Motor leads enter a drone's body through a notch in the side of its cover. This piece fills the notch and keeps spray from the circuit boards.

Datum: the middle of the notch, at the cover's lower rim.

- Notch: 16 mm wide at the rim, narrowing to 14 mm at its top, 16.15 mm up, in a wall 1.1 mm thick.
- Below, it stands on a foam gasket that lies along the rim.
- Two round leads, 2.6 mm across, pass square through the wall on the centre line, 8.25 and 11.05 mm up. A 1.1 mm lead runs with them.
- The leads do not slide here; their slack lies outside.
- Sealant may fill small gaps left between the leads.
- The cover comes down over the piece from above.
- Outdoors, IP55, -20 to +45 °C.
- Make 24,000 a year.

Soft foam can close on three leads and an uneven edge at once, and at this shape it needs only a steel-rule die.

The outline follows the notch but is 0.8 mm larger at each side and at the top. As the tapered notch comes down, it wedges the foam inward. That seals the edges and tightens the foam on the leads. Corners have a 1 mm radius.

The two thick leads lie only 2.8 mm apart. Separate holes would leave no web between them, so they share one upright slot, 3 mm wide and 5.8 mm high. The thin lead lies in there too, and sealant fills the corners.

The foam is 3 mm thick, nearly three times the wall, so it stays in the notch if it shifts a little. The leads are laid in through a slit, 6.75 mm long, that runs from the slot's lower end down the centre line to the lower edge. Without it the slot would be closed all round and the leads could not be laid in. The die makes it with one straight rule, which parts the foam and takes none away; the program draws it 0.1 mm wide. The wedging that tightens the foam on the leads also presses the slit shut.

CAD program (CadQuery, mm):

```python
"""Front harness seal. x runs along the wall, y up and z through the wall.
The origin lies 9.65 mm above the brief's datum, midway between the two thick leads."""

import cadquery as cq

ARM_Z = 123  # the origin's height in the drone, midway between the two thick leads
CHASSIS_TOP = 112.7
GASKET_GAP = 0.65
COVER_RIM = CHASSIS_TOP + GASKET_GAP
HARNESS_NOTCH = (16, 129.5)
HARNESS_WAYS = [(0, 1.4), (0, -1.4)]  # the thick leads' places from the origin, as (across, up)
SEAL = 3
SEAL_SQUEEZE = 0.8
SLIT = 0.1  # as drawn; the die parts the foam here with a single rule and takes none away


def both(half):
    """The points of the +x side, followed by their mirror images."""
    return [*half, *((-x, y) for x, y in reversed(half))]


def harness_seal_plan():
    width, top = HARNESS_NOTCH
    return both([(width / 2 + SEAL_SQUEEZE, COVER_RIM - ARM_Z), (width / 2 - 1 + SEAL_SQUEEZE, top + SEAL_SQUEEZE - ARM_Z)])


seal = cq.Workplane("XY").polyline(harness_seal_plan()).close().extrude(SEAL).edges("|Z").fillet(1)

slot = cq.Workplane("XY").slot2D(2 * HARNESS_WAYS[0][1] + SEAL, SEAL, 90).extrude(SEAL)

# the slit for laying in the leads, from the slot down through the lower edge
low, high = COVER_RIM - ARM_Z - 1, HARNESS_WAYS[1][1]
slit = cq.Workplane("XY").center(0, (low + high) / 2).rect(SLIT, high - low).extrude(SEAL)

result = seal.cut(slot).cut(slit)
```
